This post carries the motor-side end of a desktop router's gantry. Heights are from the base; front and back are from the middle of the two base screws.

- Base: two M5 screws from below, 20 mm apart front to back.
- Two crossbeams, 20 mm square with an M5 thread in the end, butt on the inner side face 10 mm from the screw line. Their centres are 71 and 134 mm high, 10 mm back.
- Two shaft supports sit on the front face, 20 mm forward, centred 51 and 123 mm high. Each has M5 holes 32 mm apart and must slide a little in height during assembly.
- A motor plate lies on the outer side face, 10 mm from the screw line. Its M5 holes are 77 and 97 mm high, 10 mm forward, and it too must slide.
- A switch bracket with M5 holes 20 mm apart sits on top, 144 mm high.
- Load: 125 N upward, 130 mm forward.
- 100 a year.

Everything on the front and outer faces has to slide before it is tightened, so a slotted section suits better than a drilled bar. A 20 x 40 V-slot extrusion in 6063 has its two ports 20 mm apart, which match both the base screws and the bracket. It is sawn to 144 mm and the ports are tapped M5, 14 mm deep at the foot and 11 mm at the head. The upper crossbeam's screw hole cuts the rear port 7.25 mm below the top, so the bracket's screws may go in 7 mm at most.

The load tips the post about its rear edge, 150 mm away. The front base screw pulls 125 x 150 x 30 / (30² + 10²) = 560 N, well within an M5 screw in 14 mm of aluminium thread.

The crossbeams are held by screws through the rear half. Their 9 mm counterbores go 6.3 mm deep, just past the slot's 6.1 mm floor, so the heads bear on the core and not on the slot's lips. The outer face stays clear.

The model, in FreeCAD:

```python
"""Upper upright, lying along x: height above the base is x + 87.

The front is +y, the outer side +z, and the x axis runs midway between the base screws.
"""

import FreeCAD as App
import Part
from FreeCAD import Vector

M5_CLEAR = 5.5
M5_HEAD_ROOM = 9
CELL = 20  # side of one cell of the extrusions
PORT_D, LIP = 4.2, 1.8
V_SLOT = dict(opening=6.2, vee=1.4, width=11, floor=5.8, depth=6.1)
UPRIGHT_FOOT_X, UPRIGHT_HEAD_X = -87, 57
BEAM_X = (-16, 47)
FOOT_THREAD = 14
HEAD_THREAD = 11
FRAME_SCREW_SEAT = 6.3
PX = Vector(1, 0, 0)
NX = Vector(-1, 0, 0)


def prism(*corners):
    """A bar along the whole upright, its section a polygon through the (y, z) corners."""
    points = [Vector(UPRIGHT_FOOT_X, u, v) for u, v in corners]
    face = Part.Face(Part.makePolygon(points + points[:1]))
    return face.extrude(PX * (UPRIGHT_HEAD_X - UPRIGHT_FOOT_X))


def both_sides(*corners):
    """Corners above the first axis, followed by their mirror images below it."""
    return *corners, *[(u, -v) for u, v in reversed(corners)]


def bore(origin, normal, d, depth):
    """A flat-bottomed hole down from origin, in a face that looks along normal."""
    return Part.makeCylinder(d / 2, depth, origin, normal * -1)


def slot_corners(opening, vee, width, floor, depth):
    """One slot of an extrusion, in the face at +y of its cell."""
    face = CELL / 2
    return both_sides((face, opening / 2 + vee), (face - vee, opening / 2), (face - LIP, opening / 2), (face - LIP, width / 2),
                      (face - depth + (width - floor) / 2, width / 2), (face - depth, floor / 2))


side = 1

core, skin = CELL / 2 - V_SLOT["depth"], CELL / 2 - LIP
waist, flat, neck = CELL / 2 - core, V_SLOT["floor"] / 2, 2.7
length = UPRIGHT_HEAD_X - UPRIGHT_FOOT_X

bar = Part.makeBox(length, 2 * CELL, CELL, Vector(UPRIGHT_FOOT_X, -CELL, -CELL / 2))
bar = bar.makeFillet(0.5, [e for e in bar.Edges if e.BoundBox.XLength > length / 2])

for s in (-1, 1):
    for turn in (90, -90, 90 - 90 * s):
        slot = prism(*slot_corners(**V_SLOT))
        slot.rotate(Vector(0, 0, 0), PX, turn)
        slot.translate(Vector(0, s * CELL / 2, 0))
        bar = bar.cut(slot)

half = [(waist, flat), (neck, flat + waist - neck), (neck, skin)]
bar = bar.cut(prism(*both_sides(*half, *[(-u, v) for u, v in reversed(half)])))

for s in (-1, 1):
    bar = bar.cut(Part.makeCylinder(PORT_D / 2, length, Vector(UPRIGHT_FOOT_X, s * CELL / 2, 0), PX))

for x, way, depth in ((UPRIGHT_HEAD_X, PX, HEAD_THREAD), (UPRIGHT_FOOT_X, NX, FOOT_THREAD)):
    for s in (-1, 1):
        bar = bar.cut(bore(Vector(x, s * CELL / 2, 0), way, 5, depth))

for x in BEAM_X:
    origin, normal = Vector(x, -CELL / 2, side * CELL / 2), Vector(0, 0, side)
    bar = bar.cut(bore(origin, normal, M5_CLEAR, CELL))
    bar = bar.cut(bore(origin, normal, M5_HEAD_ROOM, FRAME_SCREW_SEAT))

result = bar.removeSplitter()
Part.show(result)
```
